The motor of a strain wave reducer drives an oval that bends a ball bearing; design that oval with its hub. Zero is the shoulder of the motor's shaft, and heights go into the unit.

- Shaft: 12 mm, 17 mm long, 4 mm key to DIN 6885, end washer 18 x 2.5 with an M5 screw. It runs true within 0.02 mm, so no coupling is wanted.
- Bearing: 35.56 mm bore before bending, 7.2 mm wide, centred at 9.1 mm; inner ring about 38.2 mm outside. It must be lifted 0.33 mm at two opposite places and fall as much between. Its cage, 40.5 mm inside, can slide off the balls away from the motor.
- A flat retaining ring with a 22 mm bore closes the motor side, on four M2.5 screws on a 29 mm circle, first at 45°.
- Screw heads of the output begin at 21 mm.

Up to 6,500 rpm, 0.61 Nm steady and 2.2 Nm in shocks, greased. 3,000 a year. We have no grinder for ovals.

With a true shaft, oval and hub can be one piece, which leaves no play between them. It is turned from tempered 42CrMo4 bar, so it needs no heat treatment after machining. Bore and oval are finished in one set-up on the mill, because any offset between them would show as uneven lift; the keyway is broached last.

The oval is a smooth curve, 36.24 by 34.92 mm across, as long round as a 35.58 mm circle. That is 0.02 mm over the bearing's bore, for a light press. It is 7.2 mm wide, like the bearing.

Behind it a 38 mm shoulder stops the inner ring without reaching the cage. A 42 mm rim, 0.5 mm further on, overlaps the cage by 0.7 mm and stops it from walking off.

The hub is 21 mm across, with at least 2.4 mm of metal over the keyway, and passes through the retaining ring. Its inner end stops at 20.1 mm, 0.9 mm short of the screw heads, with an 18.5 mm seat for the end washer.

The model, in build123d:

```python
"""Cam. The wave generator's oval cam, in one piece with the input hub"""

from math import cos, radians, sin
from build123d import *

LEAD = 0.5  # lead-in chamfers
EDGE = 0.3  # broken edges
MOUTH = 0.2  # chamfer at the mouth of a hole
WAVE = 0.33  # the cam lifts the bearing so far on its long axis and lets it fall as far on the short one
HUB_D = 21
HUB_L = 20.1
HUB_R = 1
INNER_HUB_D, END_SEAT_D, END_SEAT_H = 23, 18.5, 3
SHAFT_D, KEY_W, KEY_OVER = 12, 4, 13.8  # H7 bore and DIN 6885 keyway for the motor's shaft
CAM_D, CAM_Z, CAM_W = 35.56, 5.5, 7.2  # mean diameter of the oval, which is as wide as its bearing
CAM_GRIP = 0.02  # over the bearing's bore, and takes up its inner play; cam and bearing are gauged and matched with the reducer's toothed cup and toothed housing to set the backlash
SHOULDER_D, SHOULDER_H = 38, 0.5
GUARD_D, GUARD_T = 42, 1  # keeps the ball cage from walking off
RETAINER_CIRCLE = 29
RETAINER_SCREWS = 4
RETAINER_THREAD = 2.5


def polar(r, angle):
    return r * cos(radians(angle)), r * sin(radians(angle))


def angles(count, first=0):
    return [first + 360 * k / count for k in range(count)]


def spots(circle, count, first=0):
    """The centres of a hole circle."""
    return [polar(circle / 2, a) for a in angles(count, first)]


RETAINER_SPOTS = spots(RETAINER_CIRCLE, RETAINER_SCREWS, 180 / RETAINER_SCREWS)


def half_section(corners):
    """A sketch to revolve about z, from corners (diameter, z). A third number chamfers the corner, or rounds it if negative."""
    with BuildSketch() as section:
        Polygon(*[(c[0] / 2, c[1]) for c in corners], align=None)
        for d, z, size in (c for c in corners if len(c) == 3):
            corner = section.vertices().sort_by_distance((d / 2, z, 0))[0]
            if size > 0:
                chamfer(corner, size)
            else:
                fillet(corner, -size)
    return Plane.XZ * section.sketch


def from_below(places, z):
    """Places for holes that go up from a face at height z."""
    return [Pos(x, y, z) * Rot(X=180) for x, y in places]


def on_oval(d, angle):
    """The point whose normal points along angle, on the smooth two-lobed oval that is as long round as a circle of diameter d."""
    (x, y), (dx, dy) = polar(d / 2 + WAVE * cos(radians(2 * angle)), angle), polar(2 * WAVE * sin(radians(2 * angle)), angle - 90)
    return x + dx, y + dy


def oval(d):
    return Edge.make_spline([Vector(on_oval(d, a)) for a in angles(72)], periodic=True)


shoulder = CAM_Z + CAM_W
guard = shoulder + SHOULDER_H
with BuildPart() as cam:
    with BuildSketch(Plane.XY.offset(CAM_Z)):
        with BuildLine():
            add(oval(CAM_D + CAM_GRIP))
        make_face()
    extrude(amount=CAM_W)
    chamfer(cam.faces().sort_by(Axis.Z)[0].edges(), EDGE)
    revolve(half_section([
        (0, 0), (HUB_D, 0, LEAD), (HUB_D, shoulder), (SHOULDER_D, shoulder), (SHOULDER_D, guard), (GUARD_D, guard),
        (GUARD_D, guard + GUARD_T, EDGE), (INNER_HUB_D, guard + GUARD_T, -HUB_R), (INNER_HUB_D, HUB_L, LEAD),
        (END_SEAT_D, HUB_L, EDGE), (END_SEAT_D, HUB_L - END_SEAT_H, -MOUTH), (0, HUB_L - END_SEAT_H)]), Axis.Z)
    with Locations((0, 0, HUB_L - END_SEAT_H), *from_below([(0, 0)], 0)):
        CounterSinkHole(SHAFT_D / 2, SHAFT_D / 2 + LEAD, HUB_L, 90)
    with BuildSketch():  # keyway
        Rectangle(KEY_OVER - SHAFT_D / 2, KEY_W, align=(Align.MIN, Align.CENTER))
    extrude(amount=HUB_L, mode=Mode.SUBTRACT)
    with Locations(*from_below(RETAINER_SPOTS, CAM_Z)):
        CounterSinkHole(RETAINER_THREAD / 2, RETAINER_THREAD / 2 + MOUTH, HUB_L, 90)

result = cam.part
```
